A quadcopter's flight computer measures rotation, so its circuit board must float free of rotor vibration, which is near 417 Hz in a hover, at 5 to 35 °C; one of these pieces supports it at each of four posts, 120,000 a year in all. Taking the frame plate at the post's foot as zero, the post is 2.6 mm thick there and tapers slightly upward, the board is 0.8 mm thick with its underside at 1.6 and a 3.4 mm hole round the post, and the support of the board above presses down from 3.2 mm. In a hard knock the four together carry about 3.6 N from this board and a second one above it, and the piece must go into the board by hand, from above, before the board is slid down the posts.

Silicone stays soft in cold and heat, and compression moulding suits a small turned shape in this number.

The damper is a spool 3.2 mm tall: a 1.6 mm flange below the board, a 0.8 mm groove for it, and a 0.8 mm flange above. The groove is 3.4 mm across and fills the hole. The flanges are 4.4 mm, so they overlap the board by 0.5 mm all round and keep it off post, plate and upper spacer.

The lower flange has to pass the hole, so it starts as a cone of 3.3 mm, just under the hole's size, and widens over 0.8 mm.

The bore is 2.3 mm and stretches over the post, which leaves no play. Its lower mouth flares to 2.8 mm to find the post when all four go down together.

The damper alone does not keep the hover's vibration out. Between the post and the hole only 0.42 mm of rubber is left. In soft silicone of 30 Shore A (E 1.1 MPa, G 0.38 MPa) each ring's sideways stiffness is about π × 3.0 × 0.8 / (2 × 0.42) × (1.1 + 0.38) = 13 N/mm, or 53 N/mm for four. A board of about 4 g then resonates at √(53,000 / 0.004) / 2π = 580 Hz, where it would have to stay below 417 / √2 = 295 Hz, and sideways vibration at 417 Hz is about doubled. Somewhat softer silicone only brings the resonance nearer to 417 Hz, and the hole has no room for a thicker ring. The flight computer's designer is therefore asked for a notch filter for each rotor on the rotation signal. It follows that rotor's speed, which the motor drives read from the back voltage, from 417 Hz in a hover to about 830 Hz at full throttle, and so also covers 580 Hz, where the board shakes most. The filter cleans only the signal: the board itself still shakes, and the need that it float free is not met.

The part in build123d (millimetres):

```python
"""Flight board damper."""

import functools
from build123d import *

BOARD_T = 0.8
BOARD_HOLE = 3.4
DAMPER_D = 4.2
DAMPER_BORE = 2.3
DAMPER_NOSE, NOSE_L, DAMPER_MOUTH, MOUTH_L = 3.3, 0.8, 2.8, 0.4  # a cone starts each damper into its board, and a flared bore finds the post
FLIGHT_FLANGES = (1.6, 0.8)


def grommet(bore, waist, across, below, grip, above, nose, mouth):
    """A rubber spool on z = 0: a flange, a waist as long as grip, and a second flange.
    nose is the cone that leads it through its hole, mouth the flare of its bore: each a diameter, a length and an end (0 is the lower)."""
    high = below + grip + above

    def wall(d, corners, taper, length, end):
        """Diameters and heights from the lower end to the upper."""
        return [(d, 0), *corners, (d, high - length), (taper, high)] if end else [(taper, 0), (d, length), *corners, (d, high)]

    groove = [(across, below), (waist, below), (waist, below + grip), (across, below + grip)]
    with BuildPart() as spool:
        with BuildSketch(Plane.XZ) as half:
            Polygon(*[(d / 2, z) for d, z in wall(across, groove, *nose) + wall(bore, [], *mouth)[::-1]], align=None)
            fillet(half.vertices().group_by(Axis.X)[-1].sort_by(Axis.Y)[0 if nose[2] else -1], 0.3)
        revolve(axis=Axis.Z)
    return spool.part


@functools.cache
def make_flight_damper():
    return grommet(DAMPER_BORE, BOARD_HOLE, DAMPER_D + 0.2, FLIGHT_FLANGES[0], BOARD_T, FLIGHT_FLANGES[1], (DAMPER_NOSE, NOSE_L, 0), (DAMPER_MOUTH, MOUTH_L, 0))


result = make_flight_damper()
```
